A toy gearmotor stands upright between two frames and turns an axle above it. This housing holds its three gear stages and carries the output.

Datum: the output axis, with the top face at z = 0 and the motor below.
- Frames: inner faces at x = ±15 mm, with 7 mm holes at y = 0, z = -15 and -35.
- The top should also plug into four 7 mm holes at 10 mm radius.
- Output journal: 10 mm across, from z = -0.1 to -7.2. A flange of 12 mm runs on the top face.
- Three ring gears, 25.1 mm across, stack down from z = -7.2 to -21.3. Each has two opposite keys, 3 mm wide, reaching 13.5 mm from the axis.
- A cap closes it at z = -40, with 2.5 mm holes in 2 mm lugs at (11, 11) and (-11, -11).
- Stall torque at the output: up to 125 N mm.
- Speed 200 rpm, greased; 20,000 a year.

Everything goes in from below, so the housing is a cup on one long core. Moulded ABS gives its walls, bearing and pegs in one piece.

The barrel's wall is 1.7 mm thick. Four flats bring it to 29.9 mm across, so it slips between frames 30 mm apart. Two hollow pegs on each side plug into them and take the torque: 125 / (2 x 17) = 3.7 N a side. Four more pegs stand on top, clear of the flange.

The keyways lie under the front and back flats, where the wall is thickest, and still leave 1 mm. They end at z = -7.2, so they stop the ring gears from turning and from rising.

A sleeve 7.1 mm long carries the output. Its bore tapers from 10.35 to 10.2 mm with the mould's draft. At 200 rpm in grease it needs no separate bearing.

Two outside bosses have 1.7 mm pilot holes, 8.3 mm deep, for 2.2 x 9.5 mm tapping screws through the cap.

The part in build123d (millimetres):

```python
"""Motor housing."""

import math
from functools import cache
from build123d import *

PITCH = 10  # from hole to hole, and the thickness of the frames
HALF = PITCH / 2
BORE = 7  # in the middle of a hole
DRAFT, CORE_DRAFT = 0.6, 1  # of walls, and of holes, pegs and pockets
END_PLAY = 0.1
TIGHT = 0.02  # of pegs, which hold by friction and come apart by hand: their moulds are tuned to 0.01, not the usual 0.1
LEAD_IN = 0.3
PEG, PEG_HOLLOW = 4.5, 4.6
MOTOR_R, MOTOR_BORE, MOTOR_FLAT, MOTOR_PAD = 14.7, 13, 14.95, 9
MOTOR_SEAM = 40
MOTOR_SIDE_PEGS, MOTOR_SCREW, CAP_LUG = (-15, -35), 11, 2
OUTPUT_D = 10
RING_KEY = (3, 13.5)
RING_TOP = -7.2
SCREW_L = 9.5
PILOT = 1.7
BOSS = 5
WALL = 1.6
X = Vector(1, 0, 0)
Z = Vector(0, 0, 1)
SIDES = (1, -1)
ON_FLOOR = Align.CENTER, Align.CENTER, Align.MIN


def facing(point, way, x_dir=None):
    """A place whose z points along way."""
    return Plane(point, x_dir=x_dir, z_dir=way).location


def turned(*outline):
    """A solid of revolution about z, from its (r, z) outline."""
    with BuildPart() as body:
        with BuildSketch(Plane.XZ):
            Polygon(*outline, align=None)
        revolve(axis=Axis.Z)
    return body.part


def drafted(x0, x1, y0, y1, z0, z1, radius=0, draft=DRAFT):
    """A block that has these sides at z0 and narrows by the draft toward z1."""
    with BuildPart() as block:
        with BuildSketch(Plane(((x0 + x1) / 2, (y0 + y1) / 2, z0), x_dir=X, z_dir=Z * (z1 - z0))):
            if radius:
                RectangleRounded(abs(x1 - x0), abs(y1 - y0), radius)
            else:
                Rectangle(abs(x1 - x0), abs(y1 - y0))
        extrude(amount=abs(z1 - z0), taper=draft)
    return block.part


def post(diameter, z0, z1, draft=DRAFT):
    """A round boss that narrows by the draft from z0 toward z1."""
    return turned((0, z0), (diameter / 2, z0), (diameter / 2 - abs(z1 - z0) * math.tan(math.radians(draft)), z1), (0, z1))


def lead_in(diameter, z, way, size=LEAD_IN):
    """The chamfer at the mouth z of a hole that runs this way along z."""
    return turned((0, z), (diameter / 2 + size, z), (diameter / 2 - size, z + 2 * way * size), (0, z + 2 * way * size))


def bore(depth):
    """The radius of a building hole, so far below its face."""
    return BORE / 2 + (HALF - depth) * math.tan(math.radians(CORE_DRAFT if depth < HALF else DRAFT))


def grip(depth, tight=TIGHT):
    """The radius of a peg that is tight there."""
    return bore(depth) + tight / 2


@cache
def peg(root=0.3, tight=TIGHT):
    """A hollow peg that stands on z = 0 and reaches root into its piece."""
    nose, inner = PEG - 0.5, PEG_HOLLOW / 2
    return turned((0, -root), (grip(-root, tight), -root), (grip(nose, tight), nose), (grip(nose) - 0.25, PEG), (inner, PEG), (inner - 0.1, 0.3), (0, 0.3))


MOTOR_SCREWS = [(MOTOR_SCREW, MOTOR_SCREW), (-MOTOR_SCREW, -MOTOR_SCREW)]


def motor_body(z):
    """The gearmotor's outside, from its seam to z: a barrel with four flats."""
    with BuildPart() as body:
        add(post(2 * MOTOR_R, -MOTOR_SEAM, z))
        with PolarLocations(0, 2, angular_range=180):
            add(drafted(-MOTOR_FLAT, MOTOR_FLAT, -MOTOR_PAD / 2, MOTOR_PAD / 2, -MOTOR_SEAM, z))
    return body.part


with BuildPart() as housing:
    add(motor_body(0))
    with Locations(*MOTOR_SCREWS):
        add(post(BOSS + 0.6, -MOTOR_SEAM, SCREW_L - MOTOR_SEAM))
    with Locations(*[facing((side * (1.5 * PITCH - 0.3), 0, z), X * side) for side in SIDES for z in MOTOR_SIDE_PEGS]):
        add(peg(root=1.5))
    with PolarLocations(PITCH, 4):
        add(peg())
    add(post(2 * MOTOR_BORE, -MOTOR_SEAM, -WALL), mode=Mode.SUBTRACT)
    key = RING_KEY[0] / 2 + 0.4, RING_KEY[1] + 0.45
    add(drafted(-key[0], key[0], -key[1], key[1], -MOTOR_SEAM, RING_TOP), mode=Mode.SUBTRACT)  # keys the rings, and stops them
    add(post(OUTPUT_D + 3.4, -WALL, RING_TOP + END_PLAY, CORE_DRAFT))  # the output's bearing
    add(post(OUTPUT_D + 0.35, RING_TOP, 0), mode=Mode.SUBTRACT)
    add([lead_in(OUTPUT_D + 0.35, RING_TOP + END_PLAY, 1), lead_in(2 * MOTOR_BORE, -MOTOR_SEAM, 1)], mode=Mode.SUBTRACT)
    with Locations(*[(*at, -MOTOR_SEAM) for at in MOTOR_SCREWS]):
        Cylinder(PILOT / 2, SCREW_L - CAP_LUG + 0.8, align=ON_FLOOR, mode=Mode.SUBTRACT)

result = housing.part
```
